- Keeps a lead screw's nut from turning as it travels 70 mm, and works a switch at each end.
- Datum: the screw's axis, and the front face of the nut's flange (x = 0, with x forward).
- Nut: body 12 across, flange 17. A 15 mm push rod screws onto its front and closes against this part at x = 16. Before that, the nut must be set to any angle and held there, so that the rod's cross hole comes to lie right.
- It runs in an aluminium channel, 22 between the flanges, with the web 13 from the axis on one side and open on the other.
- Switch rollers, 4.8 across, hang 10.6 from the axis on the open side. At the stroke's ends they stand at x = 3.7 and x = 12.3, and the switches must work within the next 2 of travel. Their levers bottom after a lift of 2.8.
- Torque 0.14 N m, speed 3.9 mm/s.
- Yearly need: 300.

It slides on bare aluminium in both directions, so I mill it from acetal, which runs there without scoring.

The body is 21.5 high in the 22 mm channel, 0.25 mm free at each face. It reaches from 10 behind the axis to 13 in front. Over that 23 mm, the nut's 0.14 N m presses with only about 6 N. The back stays 3 mm off the web, so only the two flanges guide it.

The open side is a cam. Its flat at 13 lifts the rollers by 2.4, short of the levers' end. At both ends it drops by 3 over a 5 mm ramp to 10, below the resting rollers, so they climb on without a knock.

The length is 16, so that flange and rod clamp it. The 12.1 mm bore lets the nut turn for setting, and an M3 set screw from the cam side then holds its angle.

CAD program (build123d, mm):

```python
"""Slider. Runs between the channel's flanges; its ramps work the end switches."""

import math
from build123d import *

CHANNEL_HALF = 11
NUT_D = 12
SLIDER_L = 16
SLIDER_PLAY = 0.25
SLIDER_BACK = -10
SLIDER_CAM = 13
RAMP_L, RAMP_H = 5, 3
MIN = (Align.CENTER, Align.CENTER, Align.MIN)


def rounded_edges(corners, close):
    """Lines and tangent arcs through corners (u, v) or (u, v, radius)."""
    points = [Vector(c[0], c[1]) for c in corners]
    stops, edges = [], []
    for k, (here, corner) in enumerate(zip(points, corners)):
        if len(corner) < 3 or not corner[2] or not close and k in (0, len(points) - 1):
            stops.append((here, here))
            continue
        back, ahead = (points[k - 1] - here).normalized(), (points[(k + 1) % len(points)] - here).normalized()
        half, radius = math.radians(back.get_angle(ahead)) / 2, corner[2]
        start, end = (here + way * (radius / math.tan(half)) for way in (back, ahead))
        edges.append(Edge.make_three_point_arc(start, here + (back + ahead).normalized() * (radius / math.sin(half) - radius), end))
        stops.append((start, end))
    pairs = zip(stops, stops[1:] + stops[:1] * close)
    return edges + [Edge.make_line(a[1], b[0]) for a, b in pairs if (a[1] - b[0]).length > 1e-6]


def outline(corners):
    """A face inside a polygon with rounded corners."""
    face = Face(Wire(rounded_edges(corners, True))).clean()
    return face if face.normal_at().Z > 0 else -face


def slider_outline():
    return outline([(0, SLIDER_BACK), (SLIDER_L, SLIDER_BACK), (SLIDER_L, SLIDER_CAM - RAMP_H), (SLIDER_L - RAMP_L, SLIDER_CAM), (RAMP_L, SLIDER_CAM), (0, SLIDER_CAM - RAMP_H)])


with BuildPart() as slider:
    with BuildSketch():
        add(slider_outline())
    extrude(amount=CHANNEL_HALF - SLIDER_PLAY, both=True)
    with Locations(Plane.YZ):
        Hole((NUT_D + 0.1) / 2)
    with Locations(Location((SLIDER_L / 2, 0, 0), (-90, 0, 0))):
        Cylinder(3 / 2, SLIDER_CAM, align=MIN, mode=Mode.SUBTRACT)

result = slider.part
```
